We need the clockwise propeller, seen from above, for a 130 g quadcopter with four rotors. It should lift 0.32 N at 6,400 rpm for no more than 2.7 mN·m, and run up to 7,800 rpm. It fits over a plastic stem that rises 10.5 mm from a shoulder; heights count from that shoulder. The stem is 3.6 mm thick at the shoulder, tapers 0.6° a side, and has a driving flat 1.45 mm from the axis over its top 4.8 mm. A 1.4 mm tapping screw enters its end. Motor housing and wires reach 2.9 mm high, out to 16.7 mm from the axis, and the guard's rim begins at a radius of 66 mm. Beginners will fly it into furniture. Annual quantity: 400,000.

A torque of 2.7 mN·m at 6,400 rpm is 1.8 W. A disc 111 mm across needs 1.2 W ideally for 0.32 N, which leaves a realistic share for losses and keeps 10 mm to the guard. Polypropylene bends when a blade strikes something, where a stiffer plastic would chip.

There are two blades. Seen from above they are widest, 16.9 mm, between radii of 15 and 20 mm. The blade's angle falls from about 25° at 20 mm to 10° near the tip, because the tip moves faster. Thickness falls from 1.6 to 0.9 mm.

The blades hang from the top of a 14.3 mm hub, so their lowest edge passes at least 2.7 mm above the motor's wires. The bore follows the stem and its flat with 0.06 mm of play, and a 1 mm web seats on the stem's end under the screw. The hub stays 0.1 mm off the shoulder, so the screw clamps only that web.

The part in build123d (millimetres):

```python
"""Propeller B. The stem's shoulder, from which the brief counts heights, is at z = 26.8 (COLLAR_TOP)."""

import math
from functools import cache
from build123d import *

DRAFT, RIB_DRAFT = 1.0, 0.6
SMALL_CLEAR = 1.6
SLEEVE_D = 3.6
COLLAR_TOP = 26.8
SLEEVE_TOP = 37.3
FLAT_LOW, FLAT_Y = 32.5, 1.45
HUB_LOW, HUB_HEAD, HUB_TOP, HUB_D, HUB_HEAD_D = 26.9, 38.6, 41.2, 5.4, 7
BLADE = [(2, 1.9, 40.1, 1.9, 39.6, 1.5), (5, 4.3, 40.5, 5, 38.4, 1.6), (9, 5.7, 40.5, 7.4, 35.9, 1.6), (15, 7, 40.5, 9.9, 33, 1.5), (20, 7.3, 40.5, 9.6, 32.7, 1.4),
         (35, 6.3, 40.6, 6.9, 36.1, 1.2), (52, 4.9, 40.9, 3.2, 39.4, 1), (54.5, 3.8, 40.8, 2, 39.8, 1), (55.5, 2.4, 40.6, 0.6, 40.1, 0.9)]
BLADE_LAND, CAMBER = 0.6, 0.05


def slope(degrees):
    return math.tan(math.radians(degrees))


def outline(corners, z, inset=0.0):
    """A closed outline at height z through corners (x, y, radius), set in by inset."""
    points = [Vector(c[0], c[1], z) for c in corners]
    hand = math.copysign(1, sum(a.cross(b).Z for a, b in zip(points, points[1:] + points[:1])))
    runs = []
    for k, corner in enumerate(corners):
        come, go = (points[k] - points[k - 1]).normalized(), (points[(k + 1) % len(points)] - points[k]).normalized()
        turn = math.atan2(come.cross(go).Z, come.dot(go))
        at = points[k] + Vector(-(come + go).Y, (come + go).X) * (hand * inset / (1 + come.dot(go)))
        if len(corner) < 3 or not corner[2]:
            runs.append([at])
            continue
        radius = max(corner[2] - inset * math.copysign(1, turn * hand), 0.3)
        leg = radius * math.tan(abs(turn) / 2)
        runs.append([at - come * leg, at + (go - come).normalized() * (radius / math.cos(turn / 2) - radius), at + go * leg])
    edges = []
    for run, following in zip(runs, runs[1:] + runs[:1]):
        if len(run) > 1:
            edges.append(Edge.make_three_point_arc(*run))
        edges.append(Edge.make_line(run[-1], following[0]))
    return Wire(edges)


def stack(corners, levels):
    """A straight loft through one outline at levels (z, inset)."""
    return Solid.make_loft([outline(corners, z, inset) for z, inset in levels], ruled=True)


def prism(corners, z0, z1, inset=0.0, draft=DRAFT):
    """An outline at z0, narrowing toward z1."""
    return stack(corners, [(z0, inset), (z1, inset + abs(z1 - z0) * slope(draft))])


def rect(x0, x1, y0, y1, radius=0):
    return [(x0, y0, radius), (x1, y0, radius), (x1, y1, radius), (x0, y1, radius)]


def pin(x, y, d, z0, z1, draft=RIB_DRAFT):
    """A boss or a cored hole, d across at z0 and narrowing toward z1."""
    plane = Plane((x, y, z0), x_dir=(0.6, 0.8, 0), z_dir=(0, 0, math.copysign(1, z1 - z0)))
    if not draft:
        return Solid.make_cylinder(d / 2, abs(z1 - z0), plane)
    return Solid.make_cone(d / 2, d / 2 - abs(z1 - z0) * slope(draft), abs(z1 - z0), plane)


def turned(profile, x=0.0, y=0.0):
    """A body of revolution about an upright axis, from (radius, z)."""
    face = Face(Wire.make_polygon([(0.6 * r, 0.8 * r, z) for r, z in profile]))
    return Pos(x, y) * Solid.revolve(face, 360, Axis.Z)


def eased(rows, stations):
    """Rows at the given stations, on curves through the given rows that never overshoot them."""
    rates = [[(v - u) / (b[0] - a[0]) for u, v in zip(a, b)] for a, b in zip(rows, rows[1:])]
    slopes = [rates[0], *([2 * p * q / (p + q) if p * q > 0 else 0 for p, q in zip(a, b)] for a, b in zip(rates, rates[1:])), rates[-1]]
    out = []
    for s in stations:
        k = max(0, min(len(rows) - 2, sum(row[0] <= s for row in rows) - 1))
        h = rows[k + 1][0] - rows[k][0]
        t = (s - rows[k][0]) / h
        out.append([(1 + 2 * t) * (1 - t) ** 2 * a + t * (1 - t) ** 2 * h * p + t * t * (3 - 2 * t) * b + t * t * (t - 1) * h * q for a, b, p, q in zip(rows[k], rows[k + 1], slopes[k], slopes[k + 1])])
    return out


BLADE_STATIONS = [2, 3.5, 5, 7, 9, 12, 15, 18, 21, 25, 30, 35, 40, 45, 49, 52, 53.5, 54.7, 55.5]


def blade_lines():
    """At each station: leading edge, crest and trailing edge of the camber line, and the thickness."""
    for r, ahead, high, behind, low, thick in eased(BLADE, BLADE_STATIONS):
        lead, trail = Vector(r, ahead, high), Vector(r, -behind, low)
        yield lead, (lead + trail) / 2 + Vector(0, 0, CAMBER * (ahead + behind)), trail, thick


def curve(first, middle, last):
    return Edge.make_bezier(first, middle * 2 - (first + last) / 2, last)


def blade():
    sections, land = [], Vector(0, 0, BLADE_LAND / 2)
    for lead, crest, trail, thick in blade_lines():
        half = Vector(0, 0, thick / 2)
        sections.append(Wire([curve(lead + land, crest + half, trail + land), Edge.make_line(trail + land, trail - land), curve(trail - land, crest - half, lead - land), Edge.make_line(lead - land, lead + land)]))
    return Solid.make_loft(sections)


def stem(play):
    """The plastic stem with its driving flat, or with play the propeller's bore."""
    round_stem = pin(0, 0, SLEEVE_D + play, COLLAR_TOP - 0.1, SLEEVE_TOP)
    return round_stem - prism(rect(-3, 3, FLAT_Y + play / 2, 4), FLAT_LOW + 2 * play, SLEEVE_TOP + 1, draft=-0.5)


@cache
def make_propeller_a():
    """It turns anticlockwise, seen from above."""
    with BuildPart() as propeller:
        add(turned([(0, HUB_LOW), (HUB_D / 2, HUB_LOW), (HUB_D / 2 + 0.15, HUB_HEAD - 0.8), (HUB_HEAD_D / 2, HUB_HEAD), (HUB_HEAD_D / 2, HUB_TOP - 0.3), (HUB_HEAD_D / 2 - 0.3, HUB_TOP), (0, HUB_TOP)]))
        with PolarLocations(0, 2):
            add(blade())
        add(stem(0.06), mode=Mode.SUBTRACT)
        add([pin(0, 0, 3.2, HUB_TOP + 0.1, SLEEVE_TOP + 1, 2), pin(0, 0, SMALL_CLEAR, SLEEVE_TOP - 0.1, HUB_TOP, 0)], mode=Mode.SUBTRACT)
    return propeller.part


@cache
def make_propeller_b():
    """It turns clockwise, seen from above."""
    with BuildPart() as propeller:
        add(make_propeller_a())
        mirror(about=Plane.XZ, mode=Mode.REPLACE)
    return propeller.part


result = make_propeller_b()
```
